A plastic guide leads solder wire out of a feeder, and this block holds it in line. Datum: chassis face z = 0, chassis lower edge y = 0, wire at x = 0.
- Guide: 7.96 mm across, axis along y at z = 15. Its 10 mm flange bears on the block's lower face at y = 0. It has a waist, 7 mm across, from y 1.25 to 4.75.
- A jammed wire can push the guide downward, away from the feeder, with about 25 N. Users must be able to release the guide from the front.
- Chassis: hole for an M2.5 screw at (0, 2.5) and for 2.5 mm dowels at x ±4.2, y = 3.
- The cover's inner face is at z = 26.
- Make 500 a year.

The guide's line must match the wheels above it, so the block stands on two dowels and one screw only pulls it down. It is milled from 6061-T6 and anodised, 16 × 6 × 22 mm.

At 16 mm wide, each dowel stands 3.8 mm from the end, 1.5 times its diameter. The M2.5 thread between them is 5.5 mm deep, with 1.7 mm of wall to each dowel.

The 8 mm bore is reamed through, with a lead-in at both ends. The flange stops the guide from moving up, but nothing on the guide stops it from being pushed down. An M3 thread therefore runs from the top face into the bore at y = 3. Its screw stands in the waist, blocks the 25 N push and is reached from the front. The 22 mm height leaves 3 mm of thread above the bore.

The part in CadQuery (millimetres):

```python
"""Outlet block."""

import cadquery as cq

PITCH = {2: 0.4, 2.5: 0.45, 3: 0.5, 4: 0.7, 6: 1}
LEAD = 0.3
REAM_UNDER = 0.02
DECK_Y = 15
WIRE_H = DECK_Y
FRAME_PIN_D = 2.5
FRAME_PIN_DEEP = 4.5
BLOCK_T = 6
BLOCK_H = 22
OUTLET_W = 16
OUTLET_SCREWS = (0,)
OUTLET_PINS = (-4.2, 4.2)
LOWER_SCREW_Y = 2.5  # below the dowels' line, so that the screw's head clears the feeder's motor behind the chassis
GUIDE_D = 8


def tapped(plane, points, m, depth):
    """A blind thread, with its core hole two pitches deeper."""
    return (
        plane.pushPoints(points)
        .hole(m, depth)
        .copyWorkplane(plane)
        .pushPoints(points)
        .hole(m - PITCH[m], depth + 2 * PITCH[m])
    )


def dowel_hole(plane, points, d, depth):
    """A blind reamed hole, with its pilot hole a little deeper."""
    reamed = d - REAM_UNDER
    return (
        plane.pushPoints(points)
        .cskHole(reamed, reamed + 2 * LEAD, 90, depth)
        .copyWorkplane(plane)
        .pushPoints(points)
        .hole(d - 0.2, depth + 0.8)
    )


width = OUTLET_W
bore = GUIDE_D
screws = OUTLET_SCREWS
pins = OUTLET_PINS
screw_y = LOWER_SCREW_Y

body = (
    cq.Workplane("XY")
    .box(width, BLOCK_T, BLOCK_H, centered=(True, False, False))
    .faces("<Y")
    .workplane(origin=(0, 0, WIRE_H))
    .hole(bore)
    .faces("<Y or >Y")
    .edges("%CIRCLE")
    .chamfer(LEAD)
    .faces(">Z")
    .workplane(origin=(0, BLOCK_T / 2, BLOCK_H))
    .hole(3, BLOCK_H - WIRE_H)
)
body = tapped(
    body.faces("<Z").workplane(origin=(0, screw_y, 0)),
    [(x, 0) for x in screws],
    2.5,
    5.5,
)
body = dowel_hole(
    body.faces("<Z").workplane(origin=(0, BLOCK_T / 2, 0)),
    [(x, 0) for x in pins],
    FRAME_PIN_D,
    FRAME_PIN_DEEP,
)

result = body
```
